- Turns half of a scrubbing roller under water, from a ring gear inside the track wheel.
- Ring gear: 54 teeth, module 2, 20 degrees, 27 rpm; centre distance 40; teeth usable from depth 1 to 20, measured outward from the track's inner edge. They taper 0.55 degrees a flank, and are thickest at depth 20.
- Roller end: a round spigot, 15 across with two flats 12 apart, from depth 1 to 12, tapering 0.55 degrees a side. A 4.2 screw enters its end along the axis.
- A fixed bearing ends at depth 0.5.
- If the roller jams, the wheel's full 5 N m comes through this mesh.
- Sand gets between the teeth, and nothing is greased.
- Required: 40,000 a year.

The centre distance settles the teeth: 54 − 2 × 40 / 2 = 14. The roller then turns at 27 × 54 / 14 = 104 rpm. In a jam the tooth force is 5 / 0.054 = 93 N. On a 12.5 mm face of module 2 that bends the tooth at under 20 MPa, low for acetal, which also runs ungreased in water. Every flank is set back by 0.12 to leave room for sand.

The gear spans depth 2 to 14.5. Its socket copies the spigot with 0.12 of play, so the flats carry the torque and the screw only holds the gear on. A 2.5 web closes the outer end under the screw's head.

Beside the flats the plastic would be 5.4 thick and would sink and pull the teeth out of shape. Two pockets, 1.6 wide and 10 deep, split it into walls of about 2. Teeth, socket and pockets all draw along the axis.

CAD program (CadQuery, mm):

```python
"""Brush pinion."""

import math
import cadquery as cq

WALL = 2.5
DRAFT, PIN_DRAFT = 0.7, 0.55  # degrees: on walls, and on pins, seats and teeth
SIDES = (-1, 1)
CLEAR = {2.9: 3.2, 3.5: 3.8, 4.2: 4.5}
MODULE, PRESSURE_ANGLE = 2, 20
BRUSH_TEETH = 14
FLANK_PLAY = 0.12  # off every flank, room for sand
WHEEL_IN = 1
PINION_IN, PINION_WEB = 2, 12
SPIGOT_D = 15
SPIGOT_FLATS = 12
SOCKET_PLAY = 0.12


def polar(radius, angle):
    return radius * math.cos(angle), radius * math.sin(angle)


def involute_plan(teeth, root, tip, inset, z):
    """Involute teeth with one on +x, every flank moved in by inset."""
    pitch, alpha = MODULE * teeth / 2, math.radians(PRESSURE_ANGLE)
    base, root, tip = pitch * math.cos(alpha), root - inset, tip - inset

    def half(r):
        roll = math.acos(base / max(r, base))
        return (math.pi / 2 - 2 * inset / MODULE / math.cos(alpha)) / teeth + math.tan(alpha) - alpha - math.tan(roll) + roll

    low, step = max(base, root), 2 * math.pi / teeth
    radii = (low, (low + tip) / 2, tip)
    plan = cq.Workplane("XY", origin=(0, 0, z)).moveTo(*polar(root, -half(root)))
    for a in (k * step for k in range(teeth)):
        rising, sinking = ([polar(r, a + way * half(r)) for r in radii] for way in SIDES)
        if root < base:
            plan = plan.lineTo(*rising[0])
        plan = (
            plan.threePointArc(rising[1], rising[2])
            .threePointArc(polar(tip, a), sinking[2])
            .threePointArc(sinking[1], sinking[0])
        )
        if root < base:
            plan = plan.lineTo(*polar(root, a + half(root)))
        plan = plan.threePointArc(polar(root, a + step / 2), polar(root, a + step - half(root)))
    return plan.close().val()


def spigot(play=0):
    """The roller's end with its two flats; with play, the socket that drives it."""
    d, height = SPIGOT_D + play, PINION_WEB - WHEEL_IN
    plane = cq.Workplane("XY", origin=(0, 0, WHEEL_IN))
    flats = plane.rect(SPIGOT_FLATS + play, 2 * d).extrude(height, taper=PIN_DRAFT)
    return plane.circle(d / 2).extrude(height, taper=PIN_DRAFT).intersect(flats)


def pinion(teeth):
    pitch, top = MODULE * teeth / 2, PINION_WEB + WALL
    lean = (top - PINION_IN) * math.tan(math.radians(PIN_DRAFT))
    outlines = [
        involute_plan(teeth, pitch - 1.2 * MODULE, pitch + MODULE, inset, z)
        for inset, z in ((FLANK_PLAY, PINION_IN), (FLANK_PLAY + lean, top))
    ]
    return cq.Workplane(obj=cq.Solid.makeLoft(outlines, True))


pockets = (
    cq.Workplane("XY", origin=(0, 0, PINION_IN))
    .pushPoints([(side * (7.9 + 9.5) / 2, 0) for side in SIDES])
    .rect(9.5 - 7.9, 7)
    .extrude(PINION_WEB - PINION_IN, taper=DRAFT)
)
bore = cq.Workplane("XY").circle(CLEAR[4.2] / 2).extrude(PINION_WEB + WALL)

result = pinion(BRUSH_TEETH).cut(pockets).cut(spigot(SOCKET_PLAY)).cut(bore)
```
